A sheet store's lift passes two overtravel sensors, one near each end of its stroke. Design the upright that holds them beside the rack. All heights are from the floor.

- Five steel brackets on the rack can hold it. Each has one M5 thread in a 5 mm wall, at 975, 1,180, 1,385, 1,590 and 1,795, all on one vertical line.
- The sensors are centred at 218 and 1,948. Each is 36 high, 40 wide and 85 deep, weighs 190 g and has two M5 threads, 20 apart vertically, on the same line.
- Brackets and sensors lie on the same side of the part.
- Moving pieces of the lift pass 24 mm outboard of that line.
- The sensors see a steel cam up to 15 mm away, across a gap of 9 mm.
- Indoors, in grinding dust; 20 a year.

Every fixing lies on one vertical line, so a straight bar with a single row of holes does the job. I use 20 mm square aluminium 6063-T6, sawn to 1,885 mm and drilled. It needs no paint, weighs 2 kg, and its half width of 10 mm stays 14 mm clear of the moving pieces.

The bar runs from 150 to 2,035 mm, past both sensor bodies. Nine 5.5 mm holes go right through: five for the brackets and two for each sensor. M5 x 25 screws from the free side pass the 20 mm and fill the brackets' 5 mm thread.

The weak spot is the lower end, which hangs 757 mm below the last bracket to reach its sensor. A 10 N push there bends it about 2 mm. The sensor has 6 mm of range in hand, so I accept that and save a sixth bracket.

The model, in CadQuery:

```python
"""Sensor bar."""

import cadquery as cq

SIDES = (-1, 1)  # lower, upper screw of a sensor
CLEAR = {3: 3.4, 4: 4.5, 5: 5.5, 6: 6.6, 8: 9, 10: 11, 12: 13.5}
LEVELS = [1005 + 205 * k for k in range(5)]  # top of each shelf rail
RAIL_H = 60
BAR = 20
BAR_Z = (150, 2035)
TRIP_Z = (218, 1948)
TRIP_SCREWS = 20
BAR_SCREWS = [z - RAIL_H / 2 for z in LEVELS] + [z + s * TRIP_SCREWS / 2 for z in TRIP_Z for s in SIDES]


screw_holes = (
    cq.Workplane("XZ")
    .pushPoints([(0, z) for z in BAR_SCREWS])
    .circle(CLEAR[5] / 2)
    .extrude(BAR, both=True)
)

bar = (
    cq.Workplane("XY")
    .workplane(offset=BAR_Z[0])
    .rect(BAR, BAR)
    .extrude(BAR_Z[1] - BAR_Z[0])
    .cut(screw_holes)
)

result = bar
```
